A coil spring presses a friction wheel against a rail. Its far end needs an anchor on the steel carrier plate below, with an adjuster: an M8 screw on the spring's axis, 22 mm above the plate and parallel to it, locked by a nut behind. The spring pushes with 295 N in use, and with about 680 N if somebody winds it solid. The anchor comes up through a slot 30 mm wide in the trolley's channel and must not touch its sides. Sixty a year are needed.

An upright tab welded to the carrier is enough. I laser-cut it from 9.53 mm S235, 24 mm wide and 34 mm high, which leaves 3 mm to each side of the slot. The channel lies only 0.3 mm above the carrier, so a weld bead round the tab's narrow edges would use up those 3 mm: I weld along the two broad faces only.

The thickness does two jobs. It gives the M8 thread more than seven turns, so no welded nut is needed. It also takes the bending at the weld: 295 N x 22 mm = 6.5 N m, or 18 MPa, and 41 MPa with the spring wound solid.

The hole sits 22 mm up, with about 8 mm of steel left above it. The top corners are rounded to 8 mm. I tap the thread after welding, so that heat and spatter cannot spoil it.

The part in CadQuery (millimetres):

```python
"""Spring lug, drawn lying flat: its foot is on y = 0, y points up from the carrier, and the screw runs along z."""

import cadquery as cq

CHANNEL_Z = (532, 578)
CHANNEL_T = 3.42
WEB_UNDER = CHANNEL_Z[1] - CHANNEL_T
FLOAT_GAP = 0.3
CARRIER_Z = WEB_UNDER - FLOAT_GAP
LEVER_Z = 590
LEVER_T = 12.7
SPRING_Z = LEVER_Z + LEVER_T / 2
LUG_T = 9.53
LUG_SIZE = (24, 34)
size = LUG_SIZE
high = SPRING_Z - CARRIER_Z
hole = 8
thickness = LUG_T

result = (
    cq.Workplane("XY")
    .box(*size, thickness, centered=(True, False, False))
    .edges("|Z and >Y")
    .fillet(8)
    .faces(">Z")
    .workplane(origin=(0, high, thickness))
    .hole(hole)
)
```
